- Covers the cut end of a coolant hose where it meets its metal fitting, and marks the line red as a warm return.
- Datum: the rear face of the fitting's hexagon, 25 mm across flats. The collar should not stand out beyond those flats.
- Behind that face the fitting has a groove, 15.6 mm in diameter and 1.4 mm wide, then a 16.3 mm bead that slopes down to 15.2 mm at 2.8 mm.
- The hose stops at 2.8 mm. It is about 19.3 mm outside on its 13 mm root.
- The collar goes on from the hose side, over 15.2 mm barbs, before the hose. It must stay on without tools, glue or extra pieces.
- It carries no load beyond knocks and handling, at 5 to 65 °C.
- 50,000 a year.

A cup that snaps into the groove needs no second piece, and at 50,000 a year it is cheapest injection moulded, in red PP.

The hole is 15.7 mm, so it clears the barbs and turns freely on the 15.6 mm groove. To pass the 16.3 mm bead it stretches 3.8%, which PP takes. A chamfer on the hexagon side leads it over the bead. The 1.2 mm floor then sits in the 1.4 mm groove.

The cup is 5 mm deep and reaches 2.2 mm past the hose's end, enough to hide the cut. Its bore of about 21.5 mm leaves 1 mm all round the hose. At 24 mm outside it stays within the hexagon's flats.

Walls are 1.2 mm throughout, so the cup cools evenly. One degree of draft and no undercut let a plain two-part mould release it.

CAD program (FreeCAD, mm):

```python
"""Collar."""

from math import radians, tan
import FreeCAD as App
import Part
from FreeCAD import Vector

CHAMFER = 0.3
LEAD = 0.5
ROUND = 0.4
PLAY = 0.1  # on the diameter of what slides
SEAT_D = 15.6
COLLAR_D, COLLAR_L = 24, 5
COLLAR_WALL = 1.2
COLLAR_DRAFT = 2 * COLLAR_L * tan(radians(1))  # on the diameter


def drafted(d, z):
    """Cone from z up to diameter d at the collar's rear, with its front edge rounded."""
    cone = Part.makeCone((d - COLLAR_DRAFT) / 2, d / 2, COLLAR_L - z, Vector(0, 0, z))
    front = min(cone.Faces, key=lambda face: face.CenterOfMass.z)
    return cone.makeFillet(ROUND, front.Edges)


cup_d, hole_d = COLLAR_D - 2 * COLLAR_WALL, SEAT_D + PLAY
body = drafted(COLLAR_D, 0)
cup = drafted(cup_d, COLLAR_WALL)
hole = Part.makeCylinder(hole_d / 2, COLLAR_L)
lead = Part.makeCone(hole_d / 2 + CHAMFER, hole_d / 2, LEAD)

result = body.cut(cup).cut(hole).cut(lead)
Part.show(result)
```
